Design the floor of a benchtop vacuum oven's cabinet, 577 mm deep and 635 wide, which carries 90 kg through two cross rails to four M6 feet, each 50 mm in from both edges and under a rail. From the front service corner of its underside, the service side takes 11.1 mm tube unions 104 and 177 back, 32 up, and a 22.2 mm plug 277.5 back, 27 up; the rear takes a 16 mm cord gland 124 across and a 12 mm fuse holder 50 across, both 31 up. The cabinet's 1.2 mm front sheet laps the front edge and turns 63.5 mm round the sides, screwed side and back panels start 47 and 48 up, an 88 mm wide hinge angle stands on the floor against the front sheet, centred 587.5 across, and four earth leads and some cables are held inside; 600 a year.

Shared evenly, the load would be 90 × 9.81 / 4 = 221 N a foot. But the chamber's middle lies 401 mm across, so the far pair takes up to (401 − 50) / 535 = 66% of it, about 290 N a foot, and the front one of the two somewhat more. The cross rails lead that load to the feet, so the pan can be 1.2 mm mild steel, turret punched, folded and powder coated.

Sides and rear are folded up 63.5 mm. Unions, plug, gland and fuse holder then sit below the panels, and 16.5 mm of side wall and 15.5 mm of rear wall remain behind the panels' edges for their screws. The side walls end at the front in 45° mitres, where they meet the front sheet's flanges.

The front has only a 22 mm lip, set back 1.2 mm so that the front sheet lies over it. From 541.5 mm across to the far side the lip is cut away, because the hinge angle stands there.

The feet screw into nuts clinched in 8.7 mm holes, since the rails cover them from above. Slots in pairs take the cable ties.

The part in CadQuery (millimetres):

```python
"""Base. Floor pan; its side walls meet the front sheet's flanges in mitres.

The origin is the cabinet's front service corner on the bench, 15 below the pan's underside; x runs back, y across and z up.
"""

import cadquery as cq

SHEET = 1.2
BEND = 2 * SHEET  # outside radius of the cabinet's folds
CAB_D, CAB_W, CAB_H = 577, 635, 553
FOOT_H = 15
BOTTOM = FOOT_H
MID_Z = FOOT_H + CAB_H / 2
SIDE_FLANGE, MITRE_GAP = 63.5, 0.5
LIP = 22
PILOT = 3.3
STUD_D = 4
CLINCH = {4: (5.4, 7.9, 2), 5: (6.4, 8.7, 2), 6: (8.7, 11, 4)}  # thread: hole, body, height
PANEL_H = 459
PANEL_SCREW_X, PANEL_SCREW_PITCH, PANEL_SCREW_EDGE = 316, 203, 7
PANEL_SCREWS = [(PANEL_SCREW_X + k * PANEL_SCREW_PITCH, MID_Z + s * (PANEL_H / 2 - PANEL_SCREW_EDGE)) for s in (1, -1) for k in (-1, 0, 1)]
PORT_Z, VENT_PORT_X, VACUUM_PORT_X = 47, 104, 177
PORT_HOLES, PORT_HOLE = [(VENT_PORT_X, PORT_Z), (VACUUM_PORT_X, PORT_Z)], 11.5
SPARE_X = 277.5
SPARE_Z = 42
SPARE_HOLE = 22.2
BACK_Z0 = 63
EDGE_YS = [CAB_W / 2 + k * 180 for k in (-1.5, -0.5, 0.5, 1.5)]
FRONT_SCREWS = [(y, BOTTOM + 10) for y in (30, 190, 350, 510)]
BACK_BOTTOM_SCREWS = [(y, BACK_Z0 + 7.5) for y in EDGE_YS]
RAIL_XS = (50, CAB_D - 50)
FEET = [(x, y) for x in RAIL_XS for y in (50, CAB_W - 50)]
DOOR_W = 450
AXIS_Y = 401
PIVOT_INSET = 8
PIVOT_Y = AXIS_Y + DOOR_W / 2 - PIVOT_INSET
HINGE_SCREW_YS = (-48, -13)
BACKING_W = 88
BACKING_Y = PIVOT_Y + sum(HINGE_SCREW_YS) / 2
FLANGE_X = 24
HEATER_XS = (131, 291)
HATCH_X = FLANGE_X + sum(HEATER_XS) / 2
GLAND_AT, GLAND_D = (124, 46), 16
FUSE_AT = (50, GLAND_AT[1])
FUSE_D = 12
EARTH_AT = (410, 90)
EARTH_STUDS = [EARTH_AT, (120, 100), (360, 200), (320, 115)]  # in the base: for the cord, the front sheet, the chamber and the partition
LEAD_X = HATCH_X
BASE_TIES = {"near": (LEAD_X, 280, 90), "middle": (LEAD_X, 400, 90), "far": (LEAD_X, 520, 90), "link": (390, 520, 90), "limit": (370, 345, 0)}


def at_x(x):
    """The plane across x; its sketch axes are y and z."""
    return cq.Workplane("YZ", origin=(x, 0, 0))


def at_y(y):
    """The plane across y; its sketch axes are x and z."""
    return cq.Workplane("XZ", origin=(0, y, 0))


def at_z(z):
    return cq.Workplane("XY", origin=(0, 0, z))


def trough(plane, u0, u1, v0, top0, top1):
    """Section of a U, sized outside: its web lies at v0 from u0 to u1, its legs end at top0 and top1."""
    return (
        plane.moveTo(u0, top0)
        .lineTo(u0, v0 + BEND)
        .tangentArcPoint((BEND, -BEND))
        .lineTo(u1 - BEND, v0)
        .tangentArcPoint((BEND, BEND))
        .lineTo(u1, top1)
        .lineTo(u1 - SHEET, top1)
        .lineTo(u1 - SHEET, v0 + BEND)
        .tangentArcPoint((-SHEET, -SHEET))
        .lineTo(u0 + BEND, v0 + SHEET)
        .tangentArcPoint((-SHEET, SHEET))
        .lineTo(u0 + SHEET, top0)
        .close()
    )


def holes(plane, places, d, depth=4):
    """Cutters for holes square to a plane, that deep to each side."""
    return plane.pushPoints(places).circle(d / 2).extrude(depth, both=True)


start, rail = SHEET + BEND, BOTTOM + SIDE_FLANGE

part = trough(at_x(start), 0, CAB_W, BOTTOM, rail, rail).extrude(CAB_D - BEND - start)
mitre = (
    at_y(0)
    .polyline([(MITRE_GAP, BOTTOM), (MITRE_GAP + SIDE_FLANGE, rail), (MITRE_GAP, rail)])
    .close()
    .extrude(-CAB_W)
)
part = part.cut(mitre)
part = part.union(trough(at_y(BEND), SHEET, CAB_D, BOTTOM, BOTTOM + LIP, rail).extrude(-(CAB_W - 2 * BEND)))

# room for the hinge's backing
backing_y0 = BACKING_Y - BACKING_W / 2 - 2
part = part.cut(
    cq.Workplane("XY", origin=(0, backing_y0, BOTTOM)).box(start, CAB_W - backing_y0, LIP, centered=False)
)

for y in (0, CAB_W - SHEET):
    z0 = BOTTOM + BEND + MITRE_GAP
    part = part.union(
        cq.Workplane("XY", origin=(CAB_D - BEND, y, z0)).box(BEND, SHEET, rail - z0, centered=False)
    )
    part = part.cut(holes(at_y(y), PANEL_SCREWS[3:], PILOT))
part = part.cut(holes(at_y(0), PORT_HOLES, PORT_HOLE))
part = part.cut(holes(at_y(0), [(SPARE_X, SPARE_Z)], SPARE_HOLE))

# Holes in the floor and the end flanges
part = part.cut(holes(at_x(SHEET), FRONT_SCREWS, PILOT))
part = part.cut(holes(at_x(CAB_D), BACK_BOTTOM_SCREWS, PILOT))
part = part.cut(holes(at_x(CAB_D), [GLAND_AT], GLAND_D + 0.3))
part = part.cut(holes(at_x(CAB_D), [FUSE_AT], FUSE_D + 0.3))
part = part.cut(holes(at_z(BOTTOM), FEET, CLINCH[6][0]))
part = part.cut(holes(at_z(BOTTOM), EARTH_STUDS, STUD_D))

# A pair of slots for each cable tie, from its place and the bundle's direction in degrees
for x, y, turn in BASE_TIES.values():
    part = part.cut(
        cq.Workplane("XY", origin=(x, y, BOTTOM))
        .transformed(rotate=(0, 0, turn))
        .rarray(1, 10, 1, 2)
        .slot2D(7, 3)
        .extrude(SHEET)
    )

result = part
```
